This piece closes the underside of the robot's front and helps the nose onto 6 mm sills. Datum: body centre on the floor, x right, y ahead, z up.

It lies against the chassis: flat at z 12 to radius 148, then rising to z 20 at radius 165. Screw bosses: (±52, 112), (±95, 74), for 2.9 screws.

Leave open:
- roller guard, x ±100, to y 66
- battery door, 138 x 40 round (0, 86), with ears of radius 5 at (±78.5, 92)
- caster well, 42 across, at (0, 128); its 30 mm roller trails at y 123
- side brushes at (±110, 97), 20 across
- charging pads, 15 x 20, at (±35, 120)
- floor sensor at (0, 156.5), view 12 x 6; its body, 14 x 7, reaches down to z 16.5, which at its front edge is 1 below the chassis
- screw heads 5.5 across at (±80, 73), (±33, 151), (±133.5, 82)

The wheel arms drop at x ±(126 to 145), behind y 49. The nose weighs 5 N. 60,000 a year.

A 2 mm dish follows the chassis: flat, then rising at its rim to radius 163, so its front edge lies almost 17 above the floor, well over any sill. It ends at y 48, with two notches just ahead of the wheel arms.

A 30 mm roller that meets a 6 mm edge does so at 53°. So two skids stand beside the caster at x ±24.5 and reach down to z 4. Their fronts slope at about 27° and touch the sill just before the roller does. They lift the nose by almost 2 and leave the roller a little over 4 to climb, at about 44°. Each is about 2 thick and 34 long, so it is stiff in the direction of travel. It is as thick as the dish, which will therefore sink a little above it, but only on the face that lies hidden against the chassis.

All openings have about 0.5 to 2 round what they clear, and 7 mm holes let a driver reach the screws behind the cover. The floor sensor's opening is 15 x 8, since one of 14 x 7 would have no gap round the body that dips into it, and the cover could jam there. The openings of the battery door and the caster run into each other at y 106 and by themselves would leave two points that thin to nothing at x ±4.7. These would fill badly and break off, so they are cut off square at x ±10.5, where they are 2.2 wide. The piece is moulded in PC-ABS, which takes knocks from sills better than plain ABS. Four screws hold it.

CAD program (CadQuery, mm):

```python
"""Bottom cover."""

import cadquery as cq

THIN = 2
CLEAR = 3.3
HEAD = 7
SIDES = (1, -1)  # right, left
FLOOR_Z = 12
FLOOR_R = 148
RIM_R = 165
RIM_Z = 22.4
FRONT_POSTS = ((80, 73), (-80, 73))
BATTERY, BATTERY_Y, DOOR_SCREWS = (131, 37, 37), 85, ((76, 92), (-76, 92))
PADS = ((35, 120), (-35, 120))
PAD_SIZE = (15, 20)
COVER_SCREWS, COVER_Y = ((52, 112), (-52, 112), (95, 74), (-95, 74)), 48
GUIDES = ((33, 151), (-33, 151), (133.5, 82), (-133.5, 82))
CLIFF = (0, 156.5)  # ahead of the caster
CASE_H = 16
ARM_X = 126.5
BRUSH_AT = (110, 97)
ROLLER_Y = 35
GUARD_REAR = ROLLER_Y - 31
GUARD_FRONT = ROLLER_Y + 31
CASTER_Y = 128
CASTER_POCKET = 42
SKID_X, SKID_Z = 24.5, 4  # two skids lift the nose onto a sill, and leave the caster 4 to climb
CUT_H = 25  # clears the top of the cover


def around(points, wide, long, r=0):
    """Upright blocks centred on the points, with rounded corners."""
    blocks = cq.Workplane("XY").pushPoints(points).rect(wide, long).extrude(CUT_H)
    return blocks.edges("|Z").fillet(r) if r else blocks


def pins(points, d):
    return cq.Workplane("XY").pushPoints(points).circle(d / 2).extrude(CUT_H)


rise = (RIM_Z - 2.4 - FLOOR_Z) / (RIM_R - FLOOR_R) * 15
cover = (
    cq.Workplane("XZ")
    .polyline([
        (0, FLOOR_Z - THIN),
        (FLOOR_R + 0.5, FLOOR_Z - THIN),
        (FLOOR_R + 15, FLOOR_Z + rise - 2.3),
        (FLOOR_R + 15, FLOOR_Z + rise - 0.1),
        (FLOOR_R + 0.2, FLOOR_Z),
        (0, FLOOR_Z),
    ])
    .close()
    .revolve(360, (0, 0, 0), (0, 1, 0))
)
cover = cover.intersect(
    cq.Workplane("XY").box(340, 170 - COVER_Y, 25, centered=(True, False, False)).translate((0, COVER_Y, 0))
)

skid = (
    cq.Workplane("YZ", origin=(SKID_X - 3, 0, 0))
    .polyline([
        (CASTER_Y + 18, FLOOR_Z - 1.5),
        (CASTER_Y - 16, FLOOR_Z - 1.5),
        (CASTER_Y - 3, SKID_Z),
        (CASTER_Y + 5, SKID_Z),
    ])
    .close()
    .extrude(6)
    .edges("|X")
    .edges("<Z")
    .fillet(6)
)
skid = skid.intersect(
    cq.Workplane("XY", origin=(SKID_X, CASTER_Y, SKID_Z - 1))
    .rect(1.8, 50)
    .extrude(FLOOR_Z - SKID_Z + 1, taper=-1)
)
cover = cover.union(skid).union(skid.mirror("YZ"))

door_ears = (
    cq.Workplane("XY", origin=(0, DOOR_SCREWS[0][1], 0))
    .slot2D(2 * (DOOR_SCREWS[0][0] + 2.5 + 5.5), 11)
    .extrude(CUT_H)
)
cover = (
    cover
    .cut(around([(0, ROLLER_Y)], 201, GUARD_FRONT - GUARD_REAR + 1, 6.5))
    .cut(around([(0, BATTERY_Y + 1)], BATTERY[0] + 8, BATTERY[1] + 4, 3.5))
    .cut(door_ears)
    .cut(pins([(0, CASTER_Y)], CASTER_POCKET + 2))
    .cut(pins([(s * BRUSH_AT[0], BRUSH_AT[1]) for s in SIDES], 24))
    .cut(around(PADS, PAD_SIZE[0] + 2, PAD_SIZE[1] + 2, 2))
    .cut(around([CLIFF], 15, 8, 1))
    .cut(pins(COVER_SCREWS, CLEAR + 0.3))
)
cover = cover.cut(pins(FRONT_POSTS + GUIDES, HEAD))  # ways for the driver to the screws of the top and the bumper
cover = cover.cut(around([(s * (ARM_X + 1 + CASE_H / 2), COVER_Y + 1) for s in SIDES], CASE_H + 6, 12, 2))  # room for a dropped arm
cover = cover.cut(around([(0, CASTER_Y - CASTER_POCKET / 2)], 21, 6))  # squares off the thin points between the caster's opening and the battery door's

result = cover
```
